- Seats a sheet-metal switch flag on the end of a gripper's pivot shaft, so that the flag turns with the jaw.
- Datum: outer face of the side plate that the shaft comes through, in a 5.3 mm hole.
- Shaft: 4.97 mm across, ends 2.5 mm outside the plate, with an M3 thread in its end.
- Flag: 1.2 mm thick, 8.5 mm wide, with a 3.2 mm hole. Its back must lie 3.5 mm outside the plate. An M3x6 screw and a 0.5 mm washer press it on.
- The plate stands still while shaft and flag turn through 93 degrees.
- Load: only the screw's clamping force. Light dust.
- 1,200 a year.

The flag has to sit 1 mm beyond the shaft's end, square to it, and on a broader face than the 5 mm shaft offers. A small cap does that. It is turned, bored and parted from free-cutting steel, then nickel plated.

Its floor is 1 mm thick and lies between the shaft's end and the flag, so one screw clamps all three. That leaves 6 − 0.5 − 1.2 − 1 = 3.3 mm of thread in the shaft. The 5 mm bore is 2 mm deep and centres the cap with 0.03 mm of play.

At 3 mm long, the hub stays 0.5 mm off the side plate and can't rub. Its diameter is 8 mm, close to the flag's width. Chamfers of 0.3 mm break the edges and guide the shaft in.

The part in CadQuery (millimetres):

```python
"""Flag hub. Origin: middle of the face that carries the flag; the bore opens to -z."""

import cadquery as cq

EDGE = 0.3
CLEARANCE_DRILL = {2.5: 2.7, 3: 3.2, 4: 4.3, 5: 5.5}
SHAFT_D = 5
FLAG_THREAD = 3
HUB_D, HUB_L, HUB_FLOOR = 8, 3, 1  # cap on the shaft's end, clamped with the flag

hub = (
    cq.Workplane("XY")
    .circle(HUB_D / 2)
    .extrude(-HUB_L)
    .edges("%CIRCLE")
    .chamfer(EDGE)
    .faces("<Z")
    .workplane()
    .cboreHole(CLEARANCE_DRILL[FLAG_THREAD], SHAFT_D, HUB_L - HUB_FLOOR)
    .faces("<Z")
    .edges(cq.selectors.RadiusNthSelector(0))
    .chamfer(EDGE)
)

result = hub
```
